Pedestal of a table-mounted robot arm; 500 a year, dry hall. Datum: shoulder axis and table top; the arm's front is −x.
- Table: M12 bolts at x −80 and 120, y ±100; Ø8 dowels at (20, ±106).
- Shoulder drive: Ø150 flange seated at z 294, Ø112 spigot below, twelve M5 on Ø132. Its 80 mm square motor hangs to z 178.
- Arm: underside at z 350. Its Ø44 buffer, at radius 110 and z 334 to 349, must stop 126° either side of front. A Ø6 setting pin with an M5 tip enters at (72, 57).
- Cable tower: seat z 328, M6 at (151, ±29), Ø4 dowels at (160, ±50), cable duct 21 × 40 at (149, 0). A bush lines the duct; its 25 × 44 rim, 1.5 thick, lies flush in the seat.
- Rear panel: 116 × 230, seat x 167.5, centre z 160, M4 at ±52 and ±109.
- Bottom cover: seat z 4.5, M4 at (−64, ±64), (40, ±88), (128, ±80).
- Loads: 304 N m about the axis from the drive, 610 N m tilting. A run into the buffer puts 5 kN on a stop lug, which is 500 N m about the axis.

The base has to hold a motor, stop an arm and carry cables, so I make it one hollow sand casting in A356, poured upright round one core. Walls are 8 mm with 1° draft, and machined faces carry 2 mm of stock.

The drive sits on a 16 mm deck, thick enough for deep M5 threads in aluminium. A Ø155 well round it clears the Ø150 flange, and the Ø112 bore centres the spigot.

The foot is 17 mm thick, spot-faced to 15 mm under the washers. Tilting of 610 N m over the 200 mm bolt pitch pulls about 1.5 kN on each of two M12 bolts.

Two cast lugs meet the buffer. Their tops are milled at z 348, 2 mm under the arm, and one takes the setting pin. The buffer's 5 kN acts 15 mm above the root of a lug some 36 mm square, and bends it at about 10 MPa.

The rear wall leans with the draft, but the panel needs an upright seat. I therefore start with 13 mm, which leaves at least 7 mm for the M4 threads after the cut.

CAD program (build123d, mm):

```python
"""Base."""

import math
from collections import namedtuple
from functools import cache
from build123d import *

SHOULDER_RANGE = 125
ARM_Z = 350
STOCK = 2  # machining stock on castings
LEAD_IN = 0.5
PITCH = {3: 0.5, 4: 0.7, 5: 0.8, 6: 1, 10: 1.5, 12: 1.75, 16: 2}
CLEAR = {3: 3.4, 4: 4.5, 5: 5.5, 6: 6.6, 12: 13.5}
UP, DOWN = (Align.CENTER, Align.CENTER, Align.MIN), (Align.CENTER, Align.CENTER, Align.MAX)


def ring(pcd, count, start=0):
    """Points spread evenly on a circle."""
    turns = [math.radians(start + 360 * k / count) for k in range(count)]
    return [(pcd / 2 * math.cos(t), pcd / 2 * math.sin(t)) for t in turns]


def polar(r, degrees):
    return ring(2 * r, 1, degrees)[0]


def paired(*points):
    """The points and their mirror images in the x axis."""
    return [(x, side * y) for x, y in points for side in (1, -1)]


def slope(degrees):
    return math.tan(math.radians(degrees))


Motor = namedtuple("Motor", "frame length flange pilot pcd screw shaft reach key brake", defaults=[0])
BIG_MOTOR = Motor(frame=80, length=110, flange=10, pilot=70, pcd=90, screw=6, shaft=19, reach=35, key=6)
Reducer = namedtuple("Reducer", "od pcd screw ring length out_d out_pcd pitch_d ratio seals seat motor")
BIG_GEAR = Reducer(od=142, pcd=132, screw=5, ring=30, length=44, out_d=110, out_pcd=100, pitch_d=81.3, ratio=80, seals=(120, 86), seat=18, motor=BIG_MOTOR)
GEAR_SCREWS = 12
BUFFER_D = 44
OVERTRAVEL = 1  # degrees from the end of a range to its stop; the shoulder has 4 more to the tower, 7 mm at its buffer
STOP_R = 110
STOP_ANGLE = 180 - SHOULDER_RANGE - OVERTRAVEL
STOP_LUG = (64, 36)
STOP_SLANT = 30
STOP_TOP = ARM_Z - 2
PIN_D = 6
PIN_DEPTH = 6
PIN_THREAD = (5, 14)
SHOULDER_PIN = (72, 57)
BASE_R, BASE_REAR, BASE_HALF, BASE_CORNER, BASE_DRAFT = 93, 174, 78, 12, 1
BASE_TOP, COLLAR_R, COLLAR_TOP, BASE_WALL, REAR_WALL = 326, 85, 345, 8, 13
FOOT_FRONT, FOOT_REAR, FOOT_HALF, FOOT_T, FOOT_CORNER, FOOT_BLEND, FOOT_DRAFT = -103, 150, 114, 17, 16, 5, 2
FOOT_HOLES = paired((-80, 100), (120, 100))
FOOT_SPOTS, FOOT_SPOT_D, FOOT_SPOT_Z = [(x, math.copysign(127, y)) for x, y in FOOT_HOLES], 80, FOOT_T - STOCK  # lands for the washers, cut in from the side
FOOT_DOWELS, FOOT_DOWEL_D = paired((20, 106)), 8
FLANGE_SPIGOT = 6
DECK_Z, DECK_T, DECK_BORE, WELL_D = ARM_Z - BIG_GEAR.length - BIG_GEAR.seat + FLANGE_SPIGOT, 16, 112, 155  # seat of the shoulder drive
BOTTOM_CIRCLES = [(0, 0, 98), (128, -72, 18), (160, -64, 10), (160, 64, 10), (128, 72, 18)]
BOTTOM_SCREWS = paired((-64, 64), (40, 88), (128, 80))
BOTTOM_DEPTH = 4.5
PANEL_W = 116
PANEL_H = 230
PANEL_RIM = 12
PANEL_X, PANEL_Z = 167.5, 160
PANEL_SCREWS = paired((52, 109), (-52, 109))
TOWER_Z = 328
POST_CIRCLES = [(136, -24, 6), (163, -58, 6), (163, 58, 6), (136, 24, 6)]
DUCT_X, DUCT, DUCT_LOW = 149, (21, 40), BASE_TOP - 22
BUSH_PLAY = 0.3
BUSH_RIM = 2
BUSH_RIM_T = 1.5
TOWER_SCREWS, TOWER_DOWELS, DOWEL_D, DOWEL_L = paired((151, 29)), paired((160, 50)), 4, 12


def hull(circles, inset=0):
    """The outline round circles (x, y, r), given counter-clockwise."""
    discs = [(Vector(x, y), r - inset) for x, y, r in circles]
    normals = []
    for (a, ra), (b, rb) in zip(discs, discs[1:] + discs[:1]):
        normals.append(math.atan2((b - a).Y, (b - a).X) - math.acos((ra - rb) / (b - a).length))

    def rim(k, turn):
        centre, r = discs[k % len(discs)]
        return centre + Vector(math.cos(turn), math.sin(turn)) * r

    with BuildSketch() as outline:
        with BuildLine():
            for k, turn in enumerate(normals):
                before = normals[k - 1]
                ThreePointArc(rim(k, before), rim(k, before + (turn - before) % math.tau / 2), rim(k, turn))
                Line(rim(k, turn), rim(k + 1, turn))
        make_face()
    return outline.sketch


def level(points, z):
    return Locations(*[(x, y, z) for x, y in points])


def below(points, z):
    """Places that look down, for holes that go up from an underside."""
    return Locations(*[Location((x, y, z), (180, 0, 0)) for x, y in points])


def draw_up(sketch, low, high, draft=0, mode=Mode.ADD):
    """Extrudes a plan from one height to another, narrowing by the draft."""
    extrude(Pos(0, 0, low) * sketch, amount=abs(high - low), dir=(0, 0, 1 if high > low else -1), taper=draft, mode=mode)


def spin(profile, mode=Mode.ADD):
    """Revolves a half section (r, z) about z."""
    revolve(Plane.XZ * Face(Wire.make_polygon(profile)), Axis.Z, mode=mode)


def boss(r, low, high, draft=2, mode=Mode.ADD):
    """A cast boss with radius r at its free end, high."""
    root = r + abs(high - low) * slope(draft)
    add(Pos(0, 0, min(low, high)) * Solid.make_cone(*((root, r) if high > low else (r, root)), abs(high - low)), mode=mode)


def bore(d, depth, lead=0):
    """A flat-bottomed hole down from the current places, with its lead-in."""
    Cylinder(d / 2, depth, align=DOWN, mode=Mode.SUBTRACT)
    if lead:
        Cone(d / 2, d / 2 + lead, lead, align=DOWN, mode=Mode.SUBTRACT)


def drilled_depth(d, depth):
    return depth + math.ceil(3 * PITCH[d])


def tapped(d, depth):
    """A blind thread with its core hole."""
    bore(d, depth)
    bore(d - PITCH[d], drilled_depth(d, depth))


def reamed(d, depth, lead=0):
    """A blind hole whose drill runs on past the reamer."""
    bore(d, depth, lead)
    bore(round(d - 0.2, 1), depth + 1)


def setting_hole():
    """Reamed for the setting pin, and tapped below for its tip."""
    reamed(PIN_D, PIN_DEPTH)
    tapped(*PIN_THREAD)


def edges_at(part, z):
    return part.edges().filter_by(lambda e: abs(e.bounding_box().min.Z - z) < 0.01 and abs(e.bounding_box().max.Z - z) < 0.01)


def root_edges(part):
    """Where a body stands on a face of another."""
    return [edge for face in part.faces() for wire in face.inner_wires() for edge in wire.edges()]


def base_plan(wall=0, rear=0):
    x, y = BASE_REAR - BASE_CORNER - rear, BASE_HALF - BASE_CORNER - wall
    return hull([(0, 0, BASE_R - wall), (x, -y, BASE_CORNER), (x, y, BASE_CORNER)])


def stop_lugs():
    """Their slanted faces touch the shoulder's buffer at both ends of its way."""
    with BuildSketch() as lugs:
        with Locations(Pos(*polar(STOP_R, STOP_ANGLE)) * Rot(0, 0, STOP_SLANT) * Pos(0, -BUFFER_D / 2)):
            Rectangle(*STOP_LUG, align=(Align.CENTER, Align.MAX))
        add(base_plan(BASE_WALL, BASE_WALL), mode=Mode.INTERSECT)
        Circle(COLLAR_R - 4, mode=Mode.SUBTRACT)
        fillet(lugs.vertices(), 3)
        mirror(about=Plane.XZ)
    return lugs.sketch


def foot_plan():
    with BuildSketch() as foot:
        with Locations(((FOOT_FRONT + FOOT_REAR) / 2, 0)):
            RectangleRounded(FOOT_REAR - FOOT_FRONT, 2 * FOOT_HALF, FOOT_CORNER)
        with Locations((FOOT_REAR, 0)):
            RectangleRounded(2 * (BASE_REAR + FOOT_BLEND + 2 - FOOT_REAR), 2 * (BASE_HALF + FOOT_BLEND + 3), BASE_CORNER + FOOT_BLEND)
    return foot.sketch


@cache
def base_outside():
    """The casting's skin, with its machining stock."""
    with BuildPart() as skin:
        draw_up(foot_plan(), -STOCK, FOOT_T, FOOT_DRAFT)
        draw_up(base_plan(), FOOT_T, BASE_TOP, BASE_DRAFT)
        fillet(root_edges(skin), FOOT_BLEND)
        fillet(edges_at(skin, BASE_TOP), 1.5)
        boss(COLLAR_R, BASE_TOP - 5, COLLAR_TOP, BASE_DRAFT)
        fillet(edges_at(skin, COLLAR_TOP), 3)
        draw_up(hull(POST_CIRCLES, 1.5), BASE_TOP - 1, TOWER_Z + STOCK, 3)
        draw_up(stop_lugs(), STOP_TOP + STOCK, BASE_TOP - 1, -2)
    return skin.part


@cache
def base_room():
    """What the core leaves open: the hollow for the motor and wiring, and the reducer's well."""
    under_deck = DECK_Z - DECK_T
    with BuildPart() as room:
        draw_up(base_plan(BASE_WALL - 0.3, REAR_WALL - 0.3), -STOCK, BASE_TOP - 12, BASE_DRAFT)
        with Locations((0, 0, under_deck)):
            Box(2 * (WELL_D / 2 + BASE_WALL + 4), 2 * BASE_R, BASE_TOP, align=UP, mode=Mode.SUBTRACT)
        fillet(room.edges().filter_by(lambda e: e.bounding_box().min.Z > BASE_TOP - 13), 4)
        spin([(0, under_deck - 1), (DECK_BORE / 2 - STOCK, under_deck - 1), (DECK_BORE / 2 - STOCK, DECK_Z + STOCK), (WELL_D / 2 - STOCK - 1, DECK_Z + STOCK),
              (WELL_D / 2 - STOCK, COLLAR_TOP), (0, COLLAR_TOP)])
    return room.part


PANEL = Plane((PANEL_X, 0, PANEL_Z), x_dir=(0, 1, 0), z_dir=(1, 0, 0)).location


def duct_plan(inset=0):
    with BuildSketch() as duct:
        RectangleRounded(DUCT[0] - 2 * inset, DUCT[1] - 2 * inset, 6 - inset)
    return duct.sketch


with BuildPart() as base:
    add(base_outside())
    add(base_room(), mode=Mode.SUBTRACT)
    split(bisect_by=Plane.XY)
    split(bisect_by=Plane.XY.offset(STOP_TOP), keep=Keep.BOTTOM)
    with level([SHOULDER_PIN], STOP_TOP):
        setting_hole()
    # Underside
    draw_up(hull(BOTTOM_CIRCLES, -0.5), 0, BOTTOM_DEPTH, mode=Mode.SUBTRACT)
    with below(BOTTOM_SCREWS, BOTTOM_DEPTH):
        tapped(4, 7)
    with level(FOOT_HOLES, FOOT_T):
        bore(CLEAR[12], FOOT_T)
    with level(FOOT_SPOTS, FOOT_T + FOOT_BLEND):
        bore(FOOT_SPOT_D, FOOT_T + FOOT_BLEND - FOOT_SPOT_Z)
    with level(FOOT_DOWELS, FOOT_T):
        bore(FOOT_DOWEL_D, FOOT_T)
    # Seat of the shoulder drive
    with Locations((0, 0, COLLAR_TOP)):
        bore(WELL_D, COLLAR_TOP - DECK_Z)
    with Locations((0, 0, DECK_Z)):
        bore(DECK_BORE, DECK_T, LEAD_IN)
    with level(ring(BIG_GEAR.pcd, GEAR_SCREWS), DECK_Z):
        bore(BIG_GEAR.screw, DECK_T)
    # Seat of the tower
    draw_up(hull(POST_CIRCLES), TOWER_Z, TOWER_Z + STOCK, mode=Mode.SUBTRACT)
    draw_up(Pos(DUCT_X, 0) * duct_plan(), DUCT_LOW, TOWER_Z, mode=Mode.SUBTRACT)
    draw_up(Pos(DUCT_X, 0) * duct_plan(-BUSH_RIM - BUSH_PLAY), TOWER_Z - BUSH_RIM_T, TOWER_Z, mode=Mode.SUBTRACT)
    with level(TOWER_SCREWS, TOWER_Z):
        bore(6, 15)
    with level(TOWER_DOWELS, TOWER_Z):
        reamed(DOWEL_D - 0.03, DOWEL_L / 2, LEAD_IN)
    # Rear window
    with BuildSketch(Plane(PANEL)):
        RectangleRounded(PANEL_W + 1, PANEL_H + 1, 8.5)
    extrude(amount=10, mode=Mode.SUBTRACT)
    with BuildSketch(Plane(PANEL)):
        RectangleRounded(PANEL_W - 2 * PANEL_RIM, PANEL_H - 2 * PANEL_RIM, 10)
    extrude(amount=-REAR_WALL - 2, mode=Mode.SUBTRACT)
    with Locations(PANEL), Locations(*PANEL_SCREWS):
        bore(4, REAR_WALL + 2)

result = base.part
```
